Each forearm of a packing robot is a tube with a pivot at both ends. This part is the pivot end, and it joins the tube for life.

- Datum: the pivot's axis. The tube points away from it at a right angle and begins 50 mm out. It is 40 mm outside and 34 mm inside.
- A 6 mm cross hole goes through the tube 70 mm from the axis, parallel to the pivot.
- Two sealed 6004 bearings, 20 x 42 x 12 mm, sit at the ends of a 40 mm wide pivot. A 16 mm spacer lies between their inner rings.
- Spacers clamp the inner rings from both sides and other links turn close by, so nothing may stand beyond the 40 mm.
- Load: up to 4.1 kN along the tube, push and pull, at the drive's peak torque.
- The pivot swings back and forth all day above open food cartons, without greasing.
- 240 a year.

Both bearings share one bore, cut right through in one pass, so they line up by themselves. It is 41.98 mm, a light press fit. A circlip groove behind each bearing gives it a shoulder, which a stepped bore could only do from two sides.

The eye is milled from 6061-T6 bar, 62 mm across and 40 mm wide. That leaves 8.75 mm of wall outside the grooves. A 40 mm square neck with 20 mm fillets leads the load to the tube.

A spigot of 33.8 mm enters the tube by 40 mm, with 0.1 mm all round for adhesive. At 4.1 kN the bond sees 4,100 / (π x 33.8 x 40) = 1.0 MPa. A 6 mm pin, pressed through the spigot, backs it up. Alone it would carry 4,100 / (2 x 28.3) = 72 MPa in shear, so a failed bond does not drop the load.

The part in build123d (millimetres):

```python
"""Forearm eye."""

from build123d import *

PRESS = 0.03
LINK = 40
EYE_R = 31
BEARING, SEAT, LEAD_IN = (20, 42, 12), 41.98, 0.5  # 6004 in an N7 bore
CIRCLIP, CIRCLIP_GROOVE = 1.75, (44.5, 1.85)  # DIN 472 42
ARM_TUBE, LUG, SPIGOT, LUG_PIN = (40, 3), 50, 40, 6
SPIGOT_D = ARM_TUBE[0] - 2 * ARM_TUBE[1] - 0.2  # 0.1 bond line
X, Y, Z = Vector(1, 0, 0), Vector(0, 1, 0), Vector(0, 0, 1)
CUT, CENTRE = Mode.SUBTRACT, [(0, 0)]


def shifted(points, dx, dy):
    return [(x + dx, y + dy) for x, y in points]


def span(size):
    """From and to: a single number is a width about the middle."""
    return size if isinstance(size, tuple) else (-size / 2, size / 2)


def extent(ends):
    return ends[-1] - ends[0]


def middle(ends):
    return (ends[0] + ends[-1]) / 2


def block(x, y, z, r=0, points=CENTRE, mode=Mode.ADD):
    """Extrudes a rectangle with corner radius r at each point."""
    x, y, z = span(x), span(y), span(z)
    with BuildSketch(Plane.XY.offset(z[0])) as plan:
        with Locations(*shifted(points, middle(x), middle(y))):
            RectangleRounded(extent(x), extent(y), r) if r else Rectangle(extent(x), extent(y))
    extrude(plan.sketch, extent(z), dir=Z, mode=mode)


def rounds(d, z, points=CENTRE, plane=Plane.XY, mode=Mode.ADD):
    """Extrudes a circle at each point of the plane."""
    with BuildSketch(plane.offset(span(z)[0])) as plan:
        with Locations(*points):
            Circle(d / 2)
    extrude(plan.sketch, extent(span(z)), dir=plane.z_dir, mode=mode)


def holes(d, z, points=CENTRE, plane=Plane.XY):
    rounds(d, z, points, plane, CUT)


def turned(profile, points=CENTRE, mode=Mode.ADD):
    """Revolves a profile of (diameter, z) about z at each point."""
    for x, y in points:
        with BuildSketch(Plane((x, y, 0), x_dir=X, z_dir=-Y)) as half:
            Polygon(*[(d / 2, z) for d, z in profile], align=None)
        revolve(half.sketch, Axis((x, y, 0), Z), mode=mode)


def bearing_seats(points):
    """One bore for two 6004 bearings, with a circlip's groove behind each."""
    (d, width), back = CIRCLIP_GROOVE, BEARING[2] + CIRCLIP
    half = [(0, 0), (SEAT + 2 * LEAD_IN, 0), (SEAT, LEAD_IN), (SEAT, back - width), (d, back - width), (d, back), (SEAT, back)]
    turned(half + [(d, LINK - z) for d, z in half[::-1]], points, CUT)


with BuildPart() as eye:
    rounds(2 * EYE_R, (0, LINK))
    block((0, LUG), ARM_TUBE[0], (0, LINK))
    fillet([e for e in eye.edges().filter_by(Axis.Z) if 0 < e.center().X < EYE_R and abs(e.center().Y) > 1], 20)
    rounds(SPIGOT_D, (LUG, LUG + SPIGOT), [(0, LINK / 2)], Plane.YZ)
    chamfer(eye.faces().sort_by(Axis.X)[-1].edges(), LEAD_IN)
    holes(LUG_PIN - PRESS, (0, LINK), [(LUG + SPIGOT / 2, 0)])
    bearing_seats(CENTRE)

result = eye.part
```
